Three 12 mm steel tubes hold up a table tennis robot's catching net: a mast and two folding arms. This part joins them to the robot's column. Datum: centre line, floor, and the tubes' common plane.

- Column: rear face 36 mm in front of the plane; four M5 bolts at x ±56, heights 133 and 173.
- Mast: upright at x 0, foot at 120, M5 bolt at 150.
- Arms: M5 pivots at x ±30, height 129. Open, they rise by 36.5°; folded, by 84.5°; each needs a stop at both ends.
- An open arm brings 2 N m.
- Rubber washers, 30 x 2 mm, brake the arms and are squeezed by 0.4 mm.
- A steel plate closes the rear, 6 mm behind the plane; it takes two 3.5 mm tapping screws at x ±15, height 176.
- Stay below 190, where a cover must come off.
- M5 locknuts must be held without a spanner.
- 10,000 a year, indoors.

Stops, nut pockets, a mast channel and stand-offs on one piece call for moulding. ABS is enough, because the steel plate behind shares the load.

The base is a 3 mm wall, 160 mm wide, from 108 to 187 in height. Four hollow feet bridge the distance to the column, and a rim stiffens the wall between them.

Each open arm lies on a 13 mm post, 44 mm out from its pivot: 2 / 0.044 = 45 N. An M5 bolt runs through the post into the steel plate, so it is held at both ends and doesn't bend as a cantilever. A rib beside each pivot stops the folded arm.

Round seats of 30.6 mm hold the washers at the depth that gives 0.4 mm of squeeze. Hexagon pockets, 0.08 mm under the nuts' width, grip all five locknuts. Two ribs and a floor locate the mast before its bolt goes in.

The part in CadQuery (millimetres):

```python
"""Pole bracket: x across, y the height above the floor, z forward from the tubes' plane toward the column."""

import math
import cadquery as cq

WALL = 2.5
DRAFT = 0.6
PILOT = {2.2: 1.7, 2.9: 2.3, 3.5: 2.7}  # cored holes for thread-forming screws
CLEAR = {2.2: 2.5, 2.5: 2.8, 2.9: 3.2, 3: 3.4, 3.5: 3.9, 4: 4.2, 5: 5.4, 6: 6.3}
NUTS = {5: (8, 4.7, 1.5), 6: (10, 5.2, 1.8)}  # ISO 7040: across flats, height, collar
TUBE_D = 12
COLUMN_BOLTS = [(x, z) for x in (-56, 56) for z in (133, 173)]
COLUMN_Y = 163
SPINE_D = 41
POLE_Y, ARM_X, ARM_Z, ARM_RISE, ARM_FOLD = 240, 30, 129, 36.5, 48
MAST_FOOT = 120
MAST_BOLT_Z = 150
HOLDER_HALF = 80
HOLDER_Z = (108, 187)
HOLDER_FLOOR = 6.3
WASHER_D, WASHER_T, WASHER_SQUEEZE = 30, 2, 0.4  # rubber washers brake the arms with some 0.7 N m
HOLDER_SCREWS = [(-15, 176), (15, 176)]
ARM_REST_AT = 44
ARM_REST_D = 13


def sin(angle):
    return math.sin(math.radians(angle))


def cos(angle):
    return math.cos(math.radians(angle))


def tan(angle):
    return math.tan(math.radians(angle))


def polar(radius, angle, centre=(0, 0)):
    return centre[0] + radius * cos(angle), centre[1] + radius * sin(angle)


def level(z, y=0):
    return cq.Workplane("XY", origin=(0, y, z))


def rounded(width, height, radius):
    return cq.Sketch().rect(width, height).vertices().fillet(radius)


def rods(diameter, places, z0, z1, draft=0.0):
    """Round bars from z0 to z1, narrowing by the draft."""
    return level(z0).pushPoints(places).circle(diameter / 2).extrude(z1 - z0, taper=draft)


def cored(diameter, places, mouth, end):
    """Holes on tapered pins; they have their diameter 4 below the mouth."""
    return rods(diameter + 8 * tan(DRAFT), places, mouth, end, DRAFT)


SIDES = (-1, 1)
HOLDER_FOOT = POLE_Y - COLUMN_Y - SPINE_D
PLATE_FACE = -TUBE_D / 2 - 0.03
WASHER_SEAT = TUBE_D / 2 - WASHER_SQUEEZE + WASHER_T
NUT_SEAT = WASHER_SEAT + 3


def beside_arm(side, rise, along, above):
    """A place by an arm that stands at that angle."""
    x, z = polar(above, rise + 90, polar(along, rise, (ARM_X, ARM_Z)))
    return side * x, z


ARM_PIVOTS = [(side * ARM_X, ARM_Z) for side in SIDES]
ARM_RESTS = [beside_arm(side, ARM_RISE, ARM_REST_AT, 0.04 - (TUBE_D + ARM_REST_D) / 2) for side in SIDES]
POLE_BOLTS = [*ARM_PIVOTS, (0, MAST_BOLT_Z), *ARM_RESTS]


def make_pole_bracket():
    floor, deep = HOLDER_FLOOR + 3, HOLDER_FOOT - 8
    low, high = HOLDER_Z
    r = TUBE_D / 2
    drop = PLATE_FACE - HOLDER_FLOOR
    plan = [(-50, low), (50, low), (HOLDER_HALF, low + 20), (HOLDER_HALF, high), (-HOLDER_HALF, high), (-HOLDER_HALF, low + 20)]
    bracket = level(HOLDER_FLOOR).polyline(plan).close().extrude(floor - HOLDER_FLOOR).edges("|Z").fillet(8)

    # Rim, four hollow feet, and pockets that grip the nuts
    rim = (
        level(floor, (low + high) / 2)
        .placeSketch(rounded(2 * HOLDER_HALF, high - low, 8))
        .extrude(deep - floor, taper=1)
    )
    inside = (
        level(deep, (low - 20 + high - WALL) / 2)
        .placeSketch(rounded(2 * (HOLDER_HALF - WALL), high - WALL - low + 20, 5.5))
        .extrude(floor - deep, taper=1)
    )
    opening = level(deep, low + 10.5).rect(180, 31).extrude(floor - deep, taper=1)
    bracket = (
        bracket.union(rim.cut(inside).cut(opening))
        .union(rods(17, COLUMN_BOLTS, floor, HOLDER_FOOT, 1))
        .union(rods(WASHER_D + 4, ARM_PIVOTS, floor, NUT_SEAT, 10))
        .union(rods(12.6, POLE_BOLTS, floor, NUT_SEAT + 3, 1))
    )
    nut = level(NUT_SEAT).polygon(6, (NUTS[5][0] - 0.08) / cos(30)).extrude(3).rotate((0, 0, 0), (0, 0, 1), 30)
    for x, y in POLE_BOLTS:
        bracket = bracket.cut(nut.translate((x, y, 0)))

    # Channel for the mast, and for each arm a stop when open and a stop when folded
    channel = (
        level(HOLDER_FLOOR)
        .pushPoints([(side * (r + 1.45), (MAST_FOOT - 2 + high - 1) / 2) for side in SIDES])
        .rect(2.5, high - 1 - MAST_FOOT + 2)
        .extrude(drop, taper=DRAFT)
    )
    corners = [(22, r - 0.05), (55, r - 0.05), (55, r + WALL), (22, r + WALL)]
    fold_stop = (
        level(HOLDER_FLOOR)
        .polyline([beside_arm(1, ARM_RISE + ARM_FOLD, *at) for at in corners])
        .close()
        .extrude(drop, taper=DRAFT)
    )
    ribs = (
        level(HOLDER_FLOOR)
        .pushPoints([(side * (r + ARM_X - 1) / 2, HOLDER_SCREWS[0][1]) for side in SIDES])
        .rect(ARM_X - 3 - r - 2, 2.2)
        .extrude(drop + 1, taper=DRAFT)
    )
    mast_stop = (
        level(HOLDER_FLOOR, MAST_FOOT - WALL / 2)
        .rect(2 * (r + 2.7), WALL)
        .extrude(drop, taper=DRAFT)
    )
    return (
        bracket.union(channel)
        .union(fold_stop)
        .union(fold_stop.mirror("YZ"))
        .union(ribs)
        .union(rods(ARM_REST_D, ARM_RESTS, HOLDER_FLOOR, PLATE_FACE, 0.5))
        .cut(rods(ARM_REST_D - 2 * WALL, ARM_RESTS, PLATE_FACE, HOLDER_FLOOR, 0.5))
        .union(mast_stop)
        .union(rods(8, HOLDER_SCREWS, HOLDER_FLOOR, PLATE_FACE, DRAFT))
        .cut(rods(12, COLUMN_BOLTS, HOLDER_FLOOR, HOLDER_FOOT - WALL, 1))
        .cut(rods(WASHER_D + 0.6, ARM_PIVOTS, HOLDER_FLOOR, WASHER_SEAT, 2))
        .cut(rods(CLEAR[5], COLUMN_BOLTS, HOLDER_FOOT - WALL, HOLDER_FOOT))
        .cut(rods(CLEAR[5], POLE_BOLTS, HOLDER_FLOOR, NUT_SEAT))
        .cut(cored(PILOT[3.5], HOLDER_SCREWS, PLATE_FACE, floor))
    )


result = make_pole_bracket()
```
